- Body of a solar module's minus plug: 1500 V DC, IP68 when mated, −40 to 85 °C, 30 years outdoors.
- Datum: mating plane; depths run rearward.
- Standard face: sleeve 12 mm, mouth 9.7 × 5 mm, bore 8.1 × 23 mm.
- Entering it: an 8.0 mm barrel with an O-ring at 2.25 mm depth. Its contact starts 15.5 mm from its shoulder.
- Beside it: two opposite spring arms, 5.5 mm wide with 3.5 mm tips, 14 mm long, backs 8.2 mm from the axis. Barbs reach 9.0 mm and catch at 10 mm, undercut 12°. Only a tool may free them. Misturned plugs must not make contact.
- Pin: 4.0 mm, tip at 11 mm, 5.9 mm shoulder seated at 25 mm.
- Retainer: 9.0 mm band at 37.5 to 40.5 mm, 9.8 mm flange behind. Cable seal: 10.55 mm free, 42 to 47.6 mm.
- Nut: M14 × 1.5, 39 to 49 mm, 16 ratchet notches 0.55 mm deep; clamping ring at 49 mm.
- Room: 21 mm between glass and module back.
- Yearly: 1,000,000.

The hard part is a deep, accurate bore that a mould core can still leave. I let the bore widen from 8.1 mm at its floor to 8.4 mm, and add six ribs that hold 8.1 mm all along. The barrel then has 0.05 mm of play a side, which keeps its O-ring centred.

The material is flame-retardant PA6, injection moulded. The mould opens through the two latch windows, and a front core forms the sleeve's inside and the arms' passages.

An 18.8 mm collar lets the arms in only under two bridges. Funnels there guide their pointed tips. At a wrong angle the arms stop on the collar with the shoulders 14 mm apart, and the contacts are still 14 + 11 − 15.5 = 9.5 mm from touching.

The bridges end at 9.85 mm, undercut to match the barbs. Cheeks beside the windows run to 14.5 mm, past the arm tips, so fingers can't easily press them but a tool can.

Two 0.45 mm pawls on the rear shoulder hold the nut.

The model, in CadQuery:

```python
"""Pin housing. PV male: a sleeve round the pin, a collar that lets the latch arms in only under their two bridges, and cheeks that keep fingers off their tips."""

from math import radians, tan
import cadquery as cq

DRAFT = 1
PLAY = 0.2
PLUG_D = 18.8
SLEEVE_D, MOUTH_D, MOUTH_L, BORE_D, BORE_L, PIN_D = 12, 9.7, 5, 8.1, 23, 4  # PV male, 4 mm locking type
BORE_RIBS, BORE_RIB_R = 6, 0.5  # they hold the drafted bore to its size and keep the O-ring centred
ARM_X = 8.2
ARM_W = 5.5
ARM_L = 14
LATCH = 10
UNDERCUT = 12
BRIDGE_W, BRIDGE_L, GUARD_X, GUARD_L, FUNNEL = 9, LATCH - 0.15, 10, ARM_L + 0.5, 0.7
PLUG_WALL = 2
THREAD_D = 14
PIN_SEAT = -BORE_L - PLUG_WALL
NUT_AT = 14
THREAD_L = 10
PAWL_Y = -0.5
PAWL_L = 1.8
PAWL_W = 1.8
PAWL_H = 0.45
SEAL_D = 10
CONE = 30
CLIP_D = 9
CLIP_TIGHT = 0.08
CLIP_SEAT = -15.5
CLIP_BAND = -12.5
LEAN = 0.1  # step of draft and play in small mouldings


def turned(profile):
    """A solid of revolution from (diameter, z) points."""
    points = [(d / 2, z) for d, z in profile]
    return cq.Workplane("XZ").polyline(points).close().revolve(360, (0, 0, 0), (0, 1, 0))


def housing_rear(seat):
    """The cable end: the outside from the seat back, and the bore from the end forward."""
    stop, end, bore = seat - NUT_AT, seat - NUT_AT - THREAD_L, CLIP_D - CLIP_TIGHT
    outside = [(SLEEVE_D, stop + PLUG_WALL), (PLUG_D, stop + PLUG_WALL - LEAN), (PLUG_D, stop), (THREAD_D, stop),
               (THREAD_D, end)]
    inside = [(SEAL_D + 2 * LEAN, end), (SEAL_D, seat + CLIP_SEAT), (bore, seat + CLIP_SEAT),
              (bore, seat + CLIP_BAND), (bore - 3 * LEAN, seat)]
    return outside, inside


def pin_bore():
    return housing_rear(PIN_SEAT)[1] + [(PIN_D + 2 * LEAN, PIN_SEAT), (PIN_D + 2 * LEAN, -BORE_L), (BORE_D, -BORE_L),
                                        (BORE_D + 3 * LEAN, -MOUTH_L), (MOUTH_D, -MOUTH_L), (MOUTH_D + LEAN, -0.7), (MOUTH_D + 0.7, 0)]


def ratchet(count):
    """Saw teeth where the nut meets its flange: they let it tighten, and stop it coming undone."""
    root = THREAD_D / 2 + PLAY
    tooth = (
        cq.Workplane("YZ", origin=(root, 0, 0))
        .polyline([(PAWL_Y - PAWL_L, -NUT_AT), (PAWL_Y, -NUT_AT - PAWL_H), (PAWL_Y, -NUT_AT)])
        .close()
        .extrude(PAWL_W)
    )
    teeth = tooth
    for n in range(1, count):
        teeth = teeth.union(tooth.rotate((0, 0, 0), (0, 0, 1), n * 360 / count))
    return teeth


CHANNEL_X, CHANNEL_W = ARM_X + PLAY, ARM_W + 3 * PLAY


def channels():
    """The ways that the latch arms take under the bridges, with funnels at their mouths."""
    ways = cq.Workplane("XY").rect(2 * CHANNEL_X, CHANNEL_W).extrude(-BRIDGE_L, taper=DRAFT * 0.6)
    funnels = (
        cq.Workplane("XY")
        .rect(2 * CHANNEL_X + FUNNEL, CHANNEL_W + 2 * FUNNEL)
        .extrude(-PLUG_WALL * 3 / 4, taper=CONE)
    )
    return ways.union(funnels)


outside = [(SLEEVE_D - 2 * LEAN, 0), (SLEEVE_D, -BRIDGE_L), *housing_rear(PIN_SEAT)[0]]
collar = turned([(0, 0), (PLUG_D, 0), (PLUG_D, LEAN - PLUG_WALL), (0, -PLUG_WALL - 2 * LEAN)])
body, ways, pawls = turned(outside + pin_bore()), channels(), ratchet(2).translate((0, 0, PIN_SEAT))
edge = CHANNEL_X - LEAN

# One bridge with its cheeks, hollowed for the latch arm and undercut for its hook
guard = (
    cq.Workplane("YZ", origin=(0, 0, -GUARD_L / 2))
    .rect(BRIDGE_W, GUARD_L)
    .extrude(GUARD_X, taper=DRAFT)
)
arm_w = CHANNEL_W - 2 * LEAN
spread = 2 * GUARD_X * tan(radians(DRAFT * 0.6))
arm_space = (
    cq.Workplane("YZ", origin=(0, 0, -BRIDGE_L - GUARD_L / 2))
    .rect(arm_w, GUARD_L)
    .workplane(offset=GUARD_X)
    .rect(arm_w + spread, GUARD_L + spread)
    .loft(ruled=True)
)
undercut = (
    cq.Workplane("XZ", origin=(0, arm_w / 2, 0))
    .polyline([(edge, -BRIDGE_L), (GUARD_X, -BRIDGE_L), (GUARD_X, (GUARD_X - edge) * tan(radians(UNDERCUT)) - BRIDGE_L)])
    .close()
    .extrude(arm_w)
)
guards = guard.cut(arm_space).cut(undercut).mirror("YZ", union=True)

sleeve_space = cq.Workplane("XY").circle(SLEEVE_D / 2 - 2 * LEAN).extrude(-GUARD_L)
ribs = (
    cq.Workplane("XY", origin=(0, 0, -MOUTH_L))
    .polarArray(BORE_D / 2 + BORE_RIB_R, 0, 360, BORE_RIBS)
    .circle(BORE_RIB_R)
    .extrude(MOUTH_L - BORE_L)
)

result = (
    guards.union(collar)
    .cut(sleeve_space)
    .cut(ways)
    .union(body)
    .union(pawls)
    .union(ribs)
)
```
